Design the foot for a 580 kg feed extruder. It stands on bare, often wet concrete.

The machine's base ends in a skirt of 5 mm steel plate. Its edges run level, 100 mm above the floor. Five feet stand where two edges meet at a right angle, with more than 100 mm of each to use; the other two stand under one straight edge. One of the five is an inner corner, where the base widens to carry the motor. The foot joins the skirt from below and must not stand out past its outer faces.

Each machine has seven feet, which makes 1400 a year. Floors are uneven, so allow for one foot carrying half the machine and its meal, about 3 kN straight down. Nothing is bolted to the floor.

An angle follows two skirt edges where they meet, and under a straight edge its second leg keeps it upright. So one piece of 5 mm S235 with a single fold serves all seven places. It is laser-cut, folded, welded under the skirt and painted.

Each leg is 92 mm wide at the top, which gives a long weld along the skirt, and narrows to 58 mm at the floor. The toe still has about 540 mm² on the concrete: 3 kN / 540 mm² = 5.6 N/mm².

The slanted edge stops 4 mm below the top, so the plate ends in a short square edge and not in a thin point at the weld. The foot is 100 mm high, as the skirt asks. Its outer faces lie flush with the skirt's. At the inner corner the foot is turned round, and the inner faces of its legs lie flush with the skirt's outer faces. There the round inside its bend stands out past them, 5 mm × (√2 − 1) = 2.07 mm deep in the corner, which the brief forbids. So this foot must be welded 1.5 mm further in from both faces: that draws the round back by 1.5 mm × √2 = 2.12 mm, and 3.5 mm of each leg's thickness still lies under the skirt.

The model, in FreeCAD:

```python
"""Foot."""

import math

import FreeCAD as App
import Part
from FreeCAD import Vector

FOOT_H = 100
BASE_T = 5
FOOT_TOP, FOOT_TOE = 92, 58

BEND_R = 2 * BASE_T  # outside of the bend

# Bent sheet, full height
outer_mid = BEND_R - BEND_R * math.sqrt(0.5)
inner_mid = BEND_R - (BEND_R - BASE_T) * math.sqrt(0.5)
outer_bend = Part.Arc(
    Vector(0, BEND_R, 0), Vector(outer_mid, outer_mid, 0), Vector(BEND_R, 0, 0)
).toShape()
inner_bend = Part.Arc(
    Vector(BEND_R, BASE_T, 0), Vector(inner_mid, inner_mid, 0), Vector(BASE_T, BEND_R, 0)
).toShape()
leg_x = Part.makePolygon([
    Vector(BEND_R, 0, 0),
    Vector(FOOT_TOP, 0, 0),
    Vector(FOOT_TOP, BASE_T, 0),
    Vector(BEND_R, BASE_T, 0),
])
leg_y = Part.makePolygon([
    Vector(BASE_T, BEND_R, 0),
    Vector(BASE_T, FOOT_TOP, 0),
    Vector(0, FOOT_TOP, 0),
    Vector(0, BEND_R, 0),
])
profile = Part.Wire([outer_bend] + leg_x.Edges + [inner_bend] + leg_y.Edges)
foot = Part.Face(profile).extrude(Vector(0, 0, FOOT_H))

# Slope each leg from the toe up to the tip
slope = [(FOOT_TOE, 0), (FOOT_TOP, 0), (FOOT_TOP, FOOT_H - 4), (FOOT_TOE, 0)]
slope_x = Part.makePolygon([Vector(a, 0, z) for a, z in slope])
slope_y = Part.makePolygon([Vector(0, a, z) for a, z in slope])
foot = foot.cut(Part.Face(slope_x).extrude(Vector(0, BASE_T, 0)))
foot = foot.cut(Part.Face(slope_y).extrude(Vector(BASE_T, 0, 0)))

result = foot.removeSplitter()
Part.show(result)
```
